Fixed housing of a robot collision sensor, with an air piston inside. Datum: rear face centre; heights toward the tool, angles anticlockwise from there.
- Robot flange, 40 mm circle: M4 screws at 60/150/240/330°, M3 screws into the housing at 105/225/345°, 4 mm dowels at 80/270°.
- Piston: 30.17 mm rim; underside 7.3 mm up, travels 5.1 mm down. Its 5 mm centre bore has a seal 18.2 mm up, needing a fixed post; the stem starts 20.8 mm up, moves down with the piston, and has a 9.2 mm hollow, 5.4 mm deep, over the post.
- 17 mm coil spring, lower end 1.6 mm up.
- Cover joint 26.8 mm up, same circle: M4 screws at 30/120/210/300°, dowels as behind; 31 mm spigot, narrowing to 29.6 mm, 6.6 mm deep.
- Switch unit at 180°, 22.3 mm from the axis; 2.46 mm plunger 13.4 mm up, whose 7 mm head and 7.1 mm spring reach 3.3 mm into the housing. From it, M3 screws 9.8 mm up and 4 mm toward 90°, and opposite; 3 mm dowels mirrored.
- M5 air fitting at 40°, 5.2 mm up; M5 piston-retaining screw at 0°, 13.8 mm up.
- 6.2 bar, 1,000 a year.

The piston needs a hard, round bore in a light housing, so I turn 6061-T6 bar, mill the side features, hard anodise, and hone the bore to 30.2 mm. A 30.3 mm recess at the floor lets the hone run out. On its way in, the piston's outer seal crosses the M5 screw's thread and the plunger's 2.5 mm hole. It bulges up to 0.3 mm into them, and a sharp edge can cut it, so I round both holes by 0.2 mm where they enter the bore, and cut the thread away for its last 0.5 mm. A ball cutter does this through the holes before anodising, so the hard coat covers the round edges, and a brush smooths them after the hone. The rounding begins 11.1 mm up, above the working seal, whose groove reaches 10.9 mm.

The floor lies 2.2 mm up, which is where the piston's 5.1 mm travel ends. A counterbore 0.6 mm deeper seats the spring. The 4.7 mm post stops at 20.4 mm, 0.4 mm short of the stem, with a tapered tip that leads the seal on. At full travel it stands 4.7 mm inside the stem's hollow, 0.7 mm short of the hollow's end.

The mouth opens to 31.6 mm, 0.3 mm a side around the cover's spigot. Outside diameter is 48 mm, which leaves 1.85 mm beyond the mounting holes.

The air port can't go straight in, because the seal passes across its height. It stops blind, and a 2 mm hole slopes down from it to the floor, below the seal's path. That hole notches the floor, so air reaches under a bottomed piston.

The part in FreeCAD (millimetres):

```python
"""Body."""

import FreeCAD as App
import Part
from FreeCAD import Vector
from math import cos, radians, sin, tan

EDGE, BURR = 0.3, 0.15  # lead-ins, and broken edges at seams and threads
SLIP = 0.05
TAP_DRILL = {2.5: 2.05, 3: 2.5, 4: 3.3, 5: 4.2, 6: 5.0}
POINT = 140  # drill points
BODY_D, BODY_H = 48, 26.8
MARK_L, MARK_DEPTH, MARK_R = 5.3, 0.3, 1  # alignment groove
DOG_Z = 13.8
DOG_THREAD_D = 5
PORT_Z, PORT_ANGLE, PORT_D, PORT_FACE, PORT_FACE_D = 5.2, 40, 5, 23.4, 9  # M5 x 0.8 air port
PORT_THREAD, PORT_DRILL = 6, 7.2  # a bottoming tap's tip, which leaves 4.4 of full thread, over a flat floor
FEED_D, FEED_SLOPE, FEED_Z, FEED_L, FEED_END = 2, 22, 2.6, 5, 0.7  # air hole below the seal's path; its end notches the floor, so air gets under a bottomed piston
BORE_D, FLOOR = 30.2, 2.2  # H6, honed after anodising
RUN_OUT_D, RUN_OUT_H, RUN_OUT_CONE = 30.3, 1, 0.2  # the hone runs out here, below the piston ring's path
MOUTH_D, MOUTH_DEPTH, MOUTH_CONE = 31.6, 4.7, 1.8
CROSS_R = 0.2  # rounds the side holes' edges in the bore; the dog screw's thread is also cut away for its last 0.5
POST_D, POST_H, POST_LEAD = 4.7, 20.4, 0.8
SEAT_D, SEAT_DEPTH = 17.6, 0.6  # assist spring's counterbore
FLAT = 22.3  # axis to the switch block's face
SWITCH_Z = BODY_H / 2
GUIDE_D, POCKET_D, POCKET_DEPTH = 2.5, 7.5, 3.7  # plunger's guide and spring pocket
BOLT_R = 20  # the M4 mounting screws pass through cover and body on this circle
SCREW_ANGLES, MOUNT_ANGLES, DOWEL_ANGLES = (30, 120, 210, 300), (60, 150, 240, 330), (80, 270)
CLEAR_D, SCREW_THREAD, SCREW_DRILL = 4.3, 9.5, 11
REAR_D, REAR_ANGLES, REAR_THREAD, REAR_DRILL = 3, (105, 225, 345), 6, 7.5  # M3 threads in the robot face
DOWEL_D = 4
DOWEL_DEPTH = 5
WAIST_D = 27.6
BLOCK_HOLE_X, BLOCK_HOLE_Y = 9.8, 4
BLOCK_SCREWS = [(k * BLOCK_HOLE_X, k * BLOCK_HOLE_Y) for k in (1, -1)]
BLOCK_PINS = [(x, -y) for x, y in BLOCK_SCREWS]
BLOCK_THREAD, BLOCK_DRILLS = 5.8, (8, 6.6)  # 4.8 of full thread; one hole opens into the body's mouth, the other stays blind beside the cylinder
PIN_D = 3
PIN_DEPTH = 4
SCREW_D = 4
BLOCK_SCREW_D = 3


def polar(r, angle):
    return r * cos(radians(angle)), r * sin(radians(angle))


def around(r, angles, z=0):
    return [Vector(*polar(r, a), z) for a in angles]


def pos(x, y, z=0):
    return App.Placement(Vector(x, y, z), App.Rotation())


def turn(axis, angle):
    return App.Placement(Vector(0, 0, 0), App.Rotation(axis, angle))


def radial(r, angle, z):
    """A place on the side, with its z pointing away from the axis and its x toward the tool."""
    return turn(Vector(0, 0, 1), angle + 180) * pos(-r, 0, z) * turn(Vector(0, 1, 0), -90)


def placed(shape, *places):
    return [shape.transformed(place.toMatrix()) for place in places]


def revolved(profile):
    """A solid of revolution about z, from (radius, height) points."""
    points = [Vector(r, 0, z) for r, z in profile]
    face = Part.Face(Part.makePolygon(points + points[:1]))
    return face.revolve(Vector(0, 0, 0), Vector(0, 0, 1), 360)


def point_length(d):
    return d / 2 / tan(radians(POINT / 2))


def drilled(d, depth, thread_d=None, thread=0, lead=0, flat=False):
    """What a drill, and a tap or a chamfer mill after it, take out below z = 0."""
    top = (thread_d or d) / 2
    steps = [(d / 2, -thread), (top, -thread)] if thread else []
    mouth = [(top, -lead), (top + lead, 0)] if lead else [(top, 0)]
    return revolved([(0, 0), (0, -depth - (0 if flat else point_length(d))), (d / 2, -depth), *steps, *mouth])


def tapped(d, thread, depth, flat=False):
    return drilled(TAP_DRILL[d], depth, d, thread, BURR, flat)


SIDE = radial(FLAT, 180, SWITCH_Z)
PORT = radial(PORT_FACE, PORT_ANGLE, PORT_Z)
FEED = radial(BORE_D / 2, PORT_ANGLE, FEED_Z) * turn(Vector(0, 1, 0), FEED_SLOPE)
BODY_PROFILE = [
    (0, 0), (BODY_D / 2 - EDGE, 0), (BODY_D / 2, EDGE), (BODY_D / 2, BODY_H),
    (MOUTH_D / 2 + EDGE, BODY_H), (MOUTH_D / 2, BODY_H - EDGE), (MOUTH_D / 2, BODY_H - MOUTH_DEPTH),
    (BORE_D / 2, BODY_H - MOUTH_DEPTH - MOUTH_CONE), (BORE_D / 2, FLOOR + RUN_OUT_H + RUN_OUT_CONE),
    (RUN_OUT_D / 2, FLOOR + RUN_OUT_H), (RUN_OUT_D / 2, FLOOR),
    (SEAT_D / 2, FLOOR), (SEAT_D / 2, FLOOR - SEAT_DEPTH), (POST_D / 2, FLOOR - SEAT_DEPTH),
    (POST_D / 2, POST_H - POST_LEAD), (POST_D / 2 - POST_LEAD * tan(radians(30)), POST_H), (0, POST_H),
]

body = revolved(BODY_PROFILE).rotated(Vector(0, 0, 0), Vector(0, 0, 1), 90)  # keeps the bore's seam off the edges that are rounded below

# Cover face
screw_hole = tapped(SCREW_D, SCREW_THREAD, SCREW_DRILL)
body = body.cut([screw_hole.translated(p) for p in around(BOLT_R, SCREW_ANGLES, BODY_H)])
body = body.cut([Part.makeCylinder(CLEAR_D / 2, BODY_H, p) for p in around(BOLT_R, MOUNT_ANGLES)])
dowel_hole = drilled(DOWEL_D + SLIP, DOWEL_DEPTH, lead=EDGE)
body = body.cut([dowel_hole.translated(p) for p in around(BOLT_R, DOWEL_ANGLES, BODY_H)])

# Robot face: dowel holes and threads
flip = App.Rotation(Vector(1, 0, 0), 180)
body = body.cut(placed(drilled(DOWEL_D, DOWEL_DEPTH, lead=EDGE),
                       *[App.Placement(p, flip) for p in around(BOLT_R, DOWEL_ANGLES)]))
body = body.cut(placed(tapped(REAR_D, REAR_THREAD, REAR_DRILL),
                       *[App.Placement(p, flip) for p in around(BOLT_R, REAR_ANGLES)]))

# Flat for the switch block
body = body.cut(Part.makeBox(BODY_D / 2, BODY_D, 2 * BODY_H,
                             Vector(-FLAT - BODY_D / 2, -BODY_D / 2, SWITCH_Z - BODY_H)))
body = body.cut(placed(drilled(POCKET_D, POCKET_DEPTH, lead=EDGE, flat=True), SIDE))
body = body.cut(placed(drilled(GUIDE_D, FLAT - POCKET_DEPTH - WAIST_D / 2, lead=EDGE),
                       SIDE * pos(0, 0, -POCKET_DEPTH)))
for (x, y), depth in zip(BLOCK_SCREWS, BLOCK_DRILLS):
    body = body.cut(placed(tapped(BLOCK_SCREW_D, BLOCK_THREAD, depth, flat=True), SIDE * pos(x, y)))
body = body.cut(placed(drilled(PIN_D + SLIP, PIN_DEPTH, lead=EDGE), *[SIDE * pos(x, y) for x, y in BLOCK_PINS]))

# Dog screw's thread and the alignment groove
body = body.cut(Part.makeCylinder(DOG_THREAD_D / 2, BODY_D / 2, Vector(WAIST_D / 2, 0, DOG_Z), Vector(1, 0, 0)))
body = body.cut(Part.makeCylinder(MARK_R, MARK_L, Vector(BODY_D / 2 + MARK_R - MARK_DEPTH, 0, BODY_H - MARK_L)))

# Round edges for the piston's seal to cross, where the dog screw's thread and the plunger's guide enter the bore
crossings = [e for e in body.Edges
             if abs(abs(e.CenterOfMass.x) - BORE_D / 2) < EDGE and abs(e.CenterOfMass.y) < DOG_THREAD_D
             and abs(e.CenterOfMass.z - DOG_Z) < DOG_THREAD_D]
body = body.makeFillet(CROSS_R, crossings)

# Air port
body = body.cut(placed(Part.makeCylinder(PORT_FACE_D / 2, BODY_D / 2 - FLAT), PORT))
body = body.cut(placed(tapped(PORT_D, PORT_THREAD, PORT_DRILL, flat=True), PORT))
body = body.cut(placed(drilled(FEED_D, FEED_L + FEED_END), FEED * pos(0, 0, FEED_L)))

result = body
Part.show(result)
```
